We need the main plate of a small quadcopter, 500 a year. Take the craft's centre as datum, x to the side and y aft.

Below the plate lie four arms at 45°, each pushed up by as much as 12 N at 125 mm from centre. M3 screws come up through them at (±16.8, ±7.2) and (±14, −24.5), and must find a thread in this plate. So must the board stack's four M3 screws at (±15.25, ±15.25).

Eight 5 mm posts stand on top at (±12, −82.5), (±14, −37), (±14, 24.5) and (±12, 87), each held by an M3 screw from below. A video unit, 37.8 wide and 44 long, is centred at y = 59. It gives off 8 W and needs air from underneath. Two ties will bind it to the plate. Expect dust, grass and crashes.

Arms, boards and posts all fasten to one flat sheet, so this is a routed plate. Phenolic laminate, 2.5 mm thick, is light and insulates beneath the boards.

The body is a strip 33.4 mm wide, narrower than the video unit, so ties can wrap both. Its straight edge, at 16.7 mm, would cut through the arm screws at x = 16.8. Four lugs therefore swell out there and leave about 4 mm of laminate beyond each hole.

The sheet is too thin for good threads of its own. The ten threaded places are 4.2 mm holes for pressed-in knurled nuts. The eight post holes are plain, 3.2 mm.

An 18 mm square window with 3 mm corners lets air reach the video unit, and a 9 mm hole does so for the boards. The thinnest edge is 1.1 mm, beside the posts at y = −37. That is where I would look first after a crash.

The model, in build123d:

```python
"""Lower deck."""

from build123d import *

DECK_T = 2.5
M3_CLEAR = 3.2
STACK_PITCH = 30.5  # the standard square for flight electronics
STACK_HOLES = [(x * STACK_PITCH / 2, y * STACK_PITCH / 2) for y in (-1, 1) for x in (-1, 1)]
NOSE_POST, FORE_POST, AFT_POST, TAIL_POST = (12, -82.5), (14, -37), (14, 24.5), (12, 87)
POSTS = [(side * x, y) for x, y in (NOSE_POST, FORE_POST, AFT_POST, TAIL_POST) for side in (-1, 1)]
LUG_SCREW = (16.8, 7.2)  # each arm is held here and in line with the aft standoffs
ARM_NUTS = [(x * LUG_SCREW[0], y * LUG_SCREW[1]) for y in (-1, 1) for x in (-1, 1)] + [(x * AFT_POST[0], -AFT_POST[1]) for x in (-1, 1)]
PRESS_NUT_HOLE = 4.2
LUGS = [(21.3, -18.2, 20), (25.3, -5.2, 3.5), (16.8, 0, 2), (25.3, 5.2, 3.5), (21.3, 18.2, 20)]
DECK_HALF_W = 16.7
NOSE_Y = -87.5
TAIL_Y = 91.5
WAIST_Y = 30
DECK_SIDE = [(DECK_HALF_W, NOSE_Y, 3.5), (DECK_HALF_W, -WAIST_Y, 20), *LUGS, (DECK_HALF_W, WAIST_Y, 20), (DECK_HALF_W, TAIL_Y, 3.5)]
CENTRE_HOLE, BAY_WINDOW, WINDOW_R = 9, 18, 3  # air for the boards and the video unit
UNIT_Y = 59


def outline(corners, plane=Plane.XY):
    """A face through corners (x, y, radius)."""
    with BuildSketch(plane) as sketch:
        with BuildLine():
            Polyline([c[:2] for c in corners], close=True)
        make_face()
        for x, y, r in corners:
            if r:
                fillet(sketch.vertices().sort_by_distance((x, y, 0))[0], r)
    return sketch.sketch


def both_sides(side):
    return side + [(-x, y, r) for x, y, r in reversed(side)]


with BuildPart() as deck:
    extrude(outline(both_sides(DECK_SIDE)), DECK_T, dir=(0, 0, 1))
    with BuildSketch():
        Circle(CENTRE_HOLE / 2)
        with Locations((0, UNIT_Y)):
            RectangleRounded(BAY_WINDOW, BAY_WINDOW, WINDOW_R)
    extrude(amount=DECK_T, mode=Mode.SUBTRACT)
    with Locations(*POSTS):
        Hole(M3_CLEAR / 2)
    with Locations(*ARM_NUTS, *STACK_HOLES):
        Hole(PRESS_NUT_HOLE / 2)

result = deck.part
```
